An overhead picking robot has two arm drives on one upright plate. One gearbox must stand well in front of that plate; this part carries it. Datum: the plate's front face, on the drive's axis. Angles run anticlockwise from the right, seen from the front.

- The plate has an 81 mm hole, six clearance holes for M5 on a 90.5 mm circle at 22.5, 67.5, 157.5, 202.5, 247.5 and 337.5 degrees, and two 4 mm dowel holes at 112.5 and 292.5.
- The gearbox comes through from behind: body 80 mm, pilot 60 by 3 mm, four tapped M6 on a 70 mm circle at 0, 90, 180 and 270 degrees. Its face must lie 63.95 mm forward.
- A 48 mm sleeve turns on its shaft. A screw in it, 16 mm ahead of the gearbox face, must be reached with a 6 mm key.
- A 6 mm gauge pin enters 10 mm from the front, 44 mm from the axis, 30 degrees below horizontal on the right.
- Torque: 200 N m, reversing. Dry hall; 60 a year.

The gearbox must sit forward, square to the plate, and hold 200 N m. I turn a 100 mm cup from 6061 bar, with rim, floor and pilot seat cut in one chucking so that they stay true to each other.

It is 76 mm long. The 81 mm bore lets the 80 mm gearbox pass and leaves a 9.5 mm rim, enough for M5 threads 13 mm deep on the 90.5 mm circle. At that radius 200 N m is 4.4 kN, or about 740 N for each of six screws. Two dowels fix the position.

The gearbox face is sunk 7 mm into a 19.05 mm floor. The 12.05 mm left in front carries the four M6 screws and ends 3.95 mm short of the sleeve screw's axis, so a 6 mm key passes between the M6 heads. A 56 mm opening clears the turning sleeve by 4 mm all round. The gauge pin's blind hole lies outside the bore, in solid metal.

The part in build123d (millimetres):

```python
"""Gearbox cup."""

import math
from build123d import *

MASTER_ANGLE, MASTER_R, MASTER_D, MASTER_DEEP = 30, 44, 6, 10
LANE = 76  # the cup's length
LEAD_IN = 0.5
TIGHT = 0.02  # holes for pressed dowels are this much under size
TAP_DRILL = {4: 3.3, 5: 4.2, 6: 5, 8: 6.8}
CLEAR = {4: 4.5, 5: 5.5, 6: 6.6, 8: 9, 10: 11}
DRILL_PAST = 4  # a blind tapped hole is drilled this much deeper than its thread
PLATE_T = 19.05
SEAT_PILOT = 60
SEAT_DEEP = 4
SEAT_BORE = 56
SEAT_CIRCLE = 70
SEAT_ANGLES = (0, 90, 180, 270)
SEAT_ROOM, SEAT_SUNK = 81, 7  # its machined face lies this deep in the wall, which brings the sleeve's pinch screws clear of the other side
CUP_D, CUP_CIRCLE = 100, 90.5
CUP_THREAD, CUP_DOWEL_D, CUP_DOWEL_DEEP = 13, 4, 8
RING_SCREWS = (22.5, 67.5, 157.5, 202.5, 247.5, 337.5)  # angles of the six screws and two dowels that hold the cup to the plate
RING_DOWELS = (112.5, 292.5)
HUB_EDGE = 2
FLIP = Rot(180, 0, 0)


def polar(radius, angle):
    return Vector(radius * math.cos(math.radians(angle)), radius * math.sin(math.radians(angle)))


def circle_of(diameter, angles, centre=(0, 0)):
    """Points on a bolt circle."""
    return [(centre[0] + p.X, centre[1] + p.Y) for p in (polar(diameter / 2, a) for a in angles)]


SEAT_SCREWS = circle_of(SEAT_CIRCLE, SEAT_ANGLES)
FAR_MASTER = circle_of(2 * MASTER_R, (-MASTER_ANGLE,))


def rod(d, z0, z1, mode=Mode.ADD):
    with Locations((0, 0, (z0 + z1) / 2)):
        Cylinder(d / 2, abs(z1 - z0), mode=mode)


def bore(d, z0, z1):
    rod(d, z0, z1, Mode.SUBTRACT)


def tapped(d, depth, past=DRILL_PAST):
    """A blind tapped hole, down from each current location."""
    bore(d, 0, -depth)
    bore(TAP_DRILL[d], 0, -depth - past)


def on(points, z=0, turn=Rot()):
    return Locations(*[Pos(x, y, z) * turn for x, y in points])


def rims(piece, d, *heights):
    """The round edges of that diameter at those heights."""
    return [e for e in piece.edges().filter_by(GeomType.CIRCLE) if abs(2 * e.radius - d) < 1e-3 and any(abs(e.arc_center.Z - z) < 1e-3 for z in heights)]


def gearbox_seat():
    """Through a wall of the plate's thickness, whose motor side is at the current location."""
    bore(SEAT_ROOM, 0, SEAT_SUNK)
    bore(SEAT_PILOT, 0, SEAT_SUNK + SEAT_DEEP)
    bore(SEAT_BORE, 0, PLATE_T)
    with on(SEAT_SCREWS):
        bore(CLEAR[6], 0, PLATE_T)


floor = LANE - PLATE_T
with BuildPart() as cup:
    rod(CUP_D, 0, LANE)
    bore(SEAT_ROOM, 0, floor)
    with Locations((0, 0, floor)):
        gearbox_seat()
    chamfer(rims(cup, CUP_D, LANE), HUB_EDGE)
    chamfer(rims(cup, SEAT_PILOT, floor + SEAT_SUNK) + rims(cup, SEAT_ROOM, 0), LEAD_IN)
    with on(circle_of(CUP_CIRCLE, RING_SCREWS), 0, FLIP):
        tapped(5, CUP_THREAD)
    with on(circle_of(CUP_CIRCLE, RING_DOWELS)):
        bore(CUP_DOWEL_D - TIGHT, 0, CUP_DOWEL_DEEP)
    with on(FAR_MASTER, LANE):
        bore(MASTER_D, 0, -MASTER_DEEP)

result = cup.part
```
